We need a dial by which an operator can count off the turning of a rate table's vertical axis in steps of ten degrees.

It sits on a steel flange, 259.8 mm across and 22 high, that turns at up to 200 deg/s. Take the flange's lower face as zero. A turning frame covers the flange at +22. A fixed cover, 298 across, lies at -2. The pointer is a fixed pin whose tip stands at 256 mm radius, with its axis at -2.

The dial must touch neither frame nor cover, and must stay within 320 mm diameter. The fitter turns it to zero after assembly and then fixes it, reaching it only from the side. Hands will touch it, in a dry laboratory. 20 a year.

A plain ring does this: C45 steel, turned from a rolled ring, drilled in an indexing jig and nickel plated against fingerprints and rust.

The 260 mm bore has 0.2 mm of play on the flange, so the ring turns by hand for zeroing. It is 21 high, which leaves 1 mm under the frame when its lower face is level with the flange's. Nothing on the flange carries it there: with its screws loose it drops 2 mm onto the cover, and fixed so it would rub. The fitter therefore slides three 2 mm strips under it from the side before zeroing, and draws them out once the screws are tight. The outside is 294, just inside the cover's edge.

Thirty-six places round the rim give ten-degree steps, 25.7 mm apart, wide enough to count by eye from straight behind the pin. Its tip is 109 mm from the rim, so an eye 7 degrees to one side reads half a step wrong. Thirty-three are 4 mm drilled spots, 1 mm deep, which don't wear off as print would. The other three, 120 degrees apart, are M4 threads for the set screws that fix the dial. They take the place of marks, so the scale has no gaps, and they are reached from the side. The wall is 17 mm thick, which gives these screws a long thread.

The model, in CadQuery:

```python
"""Neck ring."""

import math
import cadquery as cq

NECK_D, NECK_H, NECK_MARKS = 294, 22, 36
SPINDLE_FLANGE_D = 260

NECK_ANGLES = [360 * k / NECK_MARKS for k in range(NECK_MARKS)]

# set screw
size = 4
thread = (NECK_D - SPINDLE_FLANGE_D) / 2 + 0.5
screw_hole = (
    cq.Workplane("YZ", origin=(NECK_D / 2 + 0.1, 0, NECK_H / 2))
    .circle(size / 2)
    .extrude(-(thread + 0.2))
)

# ten-degree mark
# A blind hole ends in the drill's point.
d, depth = 4, 1
r = d / 2
mark_hole = (
    cq.Workplane("XZ", origin=(NECK_D / 2, 0, NECK_H / 2))
    .polyline([(0.1, 0), (0.1, r), (-depth, r), (-depth - r / math.tan(math.radians(59)), 0)])
    .close()
    .revolve(360, (0, 0), (1, 0))
)

dial = (
    cq.Workplane("XY")
    .circle(NECK_D / 2)
    .circle(SPINDLE_FLANGE_D / 2)
    .extrude(NECK_H - 1)
    .edges("%CIRCLE")
    .chamfer(0.5)
)
for a in NECK_ANGLES:
    hole = screw_hole if a % 120 == 90 else mark_hole
    dial = dial.cut(hole.rotate((0, 0, 0), (0, 0, 1), a))

result = dial
```
